From its inner end, this shaft passes through a ball bearing of 8 mm bore at 0 to 5 mm, a motor rotor of 10 mm bore at 13 to 39 mm, a second such bearing at 50 to 55 mm, and two 8 mm lip seals between 58.8 and 74 mm. A 2.5 mm cross pin at 76.5 mm drives a propeller, whose 8 mm bore ends at 95 mm. An M4 screw along the axis holds the propeller on, through a cone that leaves the shaft room up to 99.5 mm. The shaft enters the seals from inside, outer end first. It turns at 3500 rpm with 0.35 N m, 0.9 at peak. Thrust of 35 N, 50 N of sea pressure and a 45 N spring on the second bearing push it inward, onto the first bearing. The outer end runs in silty sea water. 240 a year.

The shaft steps up from both ends to a collar. The rotor slides on from the inner end and stops at the 12 mm collar, and the bearings stop at the shoulders of the 10 mm body. The inner shoulder passes the 130 N inward push to its bearing.

316 resists sea water but is soft under silty seal lips, so the track is ground and given 25 µm of hard chrome. Plated, it measures 7.97 mm. The outer bearing passes over it freely and tightens only on its own journal, 8.004 mm across.

Both pin mouths are countersunk, because the seals' lips slide over them. At that hole the 0.9 N m peak makes about 13 MPa of nominal shear.

The shaft ends at 99 mm, 0.5 mm short of the cone's seat, so the M4 screw clamps the propeller and not the shaft's end. The steps are turned from bar before grinding.

CAD program (CadQuery, mm):

```python
"""Propeller shaft. z runs outward along its axis, and the inner end lies at z = -61."""

import cadquery as cq

PITCH = {2: 0.4, 2.5: 0.45, 3: 0.5, 4: 0.7, 5: 0.8, 6: 1, 8: 1, 10: 1}
STACK_Z = (-48, -22)
SHAFT_R = 4
SHAFT_BODY_R = 5
SHAFT_END = 38
SHAFT_THREAD = 12
PIN_Z = 15.5
PIN_D = 2.5
PIN_SINK = 3.3
BEARING_W = 5
NOSE_BEARING = -11
TAIL_BEARING = -61


def turned(profile):
    """Revolves corners (r, z) about z."""
    return cq.Workplane("XZ").polyline(profile).close().revolve(360, (0, 0, 0), (0, 1, 0))


def tapped(d, depth, run_out=3):
    """A blind thread, drilled so many pitches deeper."""
    drill = d - PITCH[d]
    end = depth + run_out * PITCH[d]
    return turned([(0, 0), (d / 2, 0), (d / 2, -depth), (drill / 2, -depth), (drill / 2, -end), (0, -end - 0.3 * drill)])


SPRING_T = 1.6
SPRING_SEAT = NOSE_BEARING + BEARING_W + SPRING_T
CHROME = 0.025  # hard chrome, about 65 HRC, on the seals' track
JOURNAL_R, SEAL_TRACK_R = SHAFT_R + 0.002, SHAFT_R - 0.015 - CHROME  # 8 k5 under the bearings, which pass freely over the plated track


def shaft_profile(stock=0):
    """stock is left for grinding."""
    journal, track, shoulder = JOURNAL_R + stock, SEAL_TRACK_R + stock, TAIL_BEARING + BEARING_W
    return [(0, TAIL_BEARING), (journal - 0.4, TAIL_BEARING), (journal, TAIL_BEARING + 0.4), (journal, shoulder),
            (SHAFT_BODY_R - 0.3, shoulder), (SHAFT_BODY_R, shoulder + 0.3), (SHAFT_BODY_R, STACK_Z[1]),
            (SHAFT_BODY_R + 1, STACK_Z[1]), (SHAFT_BODY_R + 1, STACK_Z[1] + 3), (SHAFT_BODY_R, STACK_Z[1] + 4), (SHAFT_BODY_R, NOSE_BEARING),
            (journal, NOSE_BEARING), (journal, SPRING_SEAT - 1), (track, SPRING_SEAT), (track, SHAFT_END - 1.5), (SHAFT_R - 0.6, SHAFT_END), (0, SHAFT_END)]


# countersunk, so that the seals' lips pass unharmed
SINK_DEPTH = (PIN_SINK - PIN_D) / 2
pin_hole = (
    cq.Workplane("XZ", origin=(0, 0, PIN_Z))
    .polyline([
        (-SEAL_TRACK_R, 0), (-SEAL_TRACK_R, PIN_SINK / 2), (-SEAL_TRACK_R + SINK_DEPTH, PIN_D / 2),
        (SEAL_TRACK_R - SINK_DEPTH, PIN_D / 2), (SEAL_TRACK_R, PIN_SINK / 2), (SEAL_TRACK_R, 0),
    ])
    .close()
    .revolve(360, (0, 0, 0), (1, 0, 0))
)

shaft = (
    turned(shaft_profile())
    .cut(tapped(4, SHAFT_THREAD).translate((0, 0, SHAFT_END)))
    .cut(pin_hole)
)

result = shaft
```
